- Carries the cargo latch across the nose of a drone's frame.
- Datum: the servo's output axis, midway between two side frames; z = 0 at the plate's underside.
- Side frames: inner faces 227 mm apart, each with three 4 mm rivet holes at z = 12, 24 mm apart fore and aft.
- Servo: case 40.5 × 20.5 mm, its centre 10 mm to one side of the axis, hanging through the plate. Its four screws lie at 48 × 10 mm.
- Two keepers, 3.2 × 18 mm, rise from below at (100, −16) and (−100, 16), up to 2.9 mm off line.
- Two bolt guides stand on top, with 2.9 mm tapping screws at (63, −7.5) and (87, −24.5), and at the same points turned by 180°.
- Each guide passes up to 100 N downward.
- Room fore and aft: 85 mm. 50 a year.

Everything here is a flat pattern of holes between two walls, so one piece of 1.52 mm 5052 sheet, cut by laser and folded, does the job. This alloy bends without cracking, and 50 a year need no press tool.

The plate is 227 × 76 mm. Its end flanges rise 21 mm, which puts the rivets at 12 mm with metal above them. The two long edges have 12 mm flanges, which stiffen the span where the servo's opening weakens it.

The keepers pull only about 13 mm from the side frames, so their 100 N bends the plate little.

Each keeper has a 10 × 27 mm window. That leaves 3.4 mm on either side of its thickness, more than the 2.9 mm error. The servo's opening has 0.3 mm of play all round. Its screws cut into 2.3 mm pilot holes, and the guides' screws pass 3.4 mm ones.

The model, in FreeCAD:

```python
"""Latch plate."""

import math
import FreeCAD as App
import Part
from FreeCAD import Vector

T15 = 1.52
BEND_R = 1.6
CLEAR = {2.5: 2.9, 3: 3.4, 4: 4.5, 5: 5.5}
RIVET_HOLE, PILOT = 4.1, 2.3  # for 4 mm rivets and 2.9 tapping screws
FRAME_X = 115
FRAME_IN = FRAME_X - T15
END_Y, END_Z, END_W = 350, 296, 76
END_HOLES = [(END_Y + y, END_Z + 12) for y in (-24, 0, 24)]
LATCH_ARM = 16
KEEPER_X = 100
GUIDE_SCREWS = [(63, 8.5), (87, -8.5)]
KEEPER_W = 18
KEEPER_FUNNEL = 4.5
SERVO = (40.5, 20.5)
SERVO_OFFSET = -10
SERVO_HOLES = (24, 5)
UP = Vector(0, 0, 1)


def corners(x, y):
    return [(x, y), (-x, y), (-x, -y), (x, -y)]


def holes(points, d):
    return [Part.makeCylinder(d / 2, T15, Vector(x, y, 0)) for x, y in points]


def centred_box(x, y, length, width):
    return Part.makeBox(length, width, T15, Vector(x - length / 2, y - width / 2, 0))


SETBACK = BEND_R + T15
_side = FRAME_IN - SETBACK
_half = END_W / 2 - SETBACK
_bores = [(_half - 2 + y - END_Y, z - END_Z, RIVET_HOLE + 0.1) for y, z in END_HOLES]
# start, end, height, holes
END_FLANGES = [((-104, -_half), (104, -_half), 12, []),
               ((104, _half), (-104, _half), 12, []),
               ((_side, 2 - _half), (_side, _half - 2), 21, _bores),
               ((-_side, _half - 2), (-_side, 2 - _half), 21, _bores)]
SERVO_SCREWS = [(SERVO_OFFSET + x, y) for x, y in corners(*SERVO_HOLES)]


def both_ways(points):
    return [(way * x, way * y) for way in (1, -1) for x, y in points]


def latch_plate_web():
    cuts = [centred_box(SERVO_OFFSET, 0, SERVO[0] + 0.6, SERVO[1] + 0.6)]
    for x, y in both_ways([(KEEPER_X, -LATCH_ARM)]):
        slot = centred_box(x, y, 2 * KEEPER_FUNNEL + 1, KEEPER_W + 9)
        upright = [e for e in slot.Edges if e.BoundBox.ZLength > T15 / 2]
        cuts.append(slot.makeFillet(1.5, upright))
    cuts += holes(SERVO_SCREWS, PILOT)
    cuts += holes(both_ways([(x, y - LATCH_ARM) for x, y in GUIDE_SCREWS]), CLEAR[3])
    return centred_box(0, 0, 2 * _side, 2 * _half).cut(cuts)


def flange_section(a, outward, height):
    r, s = SETBACK, math.sqrt(0.5)

    def at(u, v):
        return a + outward * u + UP * v

    return Part.Face(Part.Wire([
        Part.Arc(at(0, 0), at(r * s, r - r * s), at(r, r)).toShape(),
        Part.LineSegment(at(r, r), at(r, height)).toShape(),
        Part.LineSegment(at(r, height), at(BEND_R, height)).toShape(),
        Part.LineSegment(at(BEND_R, height), at(BEND_R, r)).toShape(),
        Part.Arc(at(BEND_R, r), at(BEND_R * s, r - BEND_R * s), at(0, T15)).toShape(),
        Part.LineSegment(at(0, T15), at(0, 0)).toShape(),
    ]))


web = latch_plate_web()
flanges = []
rivet_holes = []

for start, end, height, bores in END_FLANGES:
    a, b = Vector(*start, 0), Vector(*end, 0)
    along = (b - a).normalize()
    outward = along.cross(UP)
    flanges.append(flange_section(a, outward, height).extrude(b - a))
    for u, v, d in bores:
        centre = a + outward * SETBACK + along * u + UP * v
        rivet_holes.append(Part.makeCylinder(d / 2, T15, centre, outward * -1))

sheet = web.multiFuse(flanges).removeSplitter()
result = sheet.cut(rivet_holes)
Part.show(result)
```
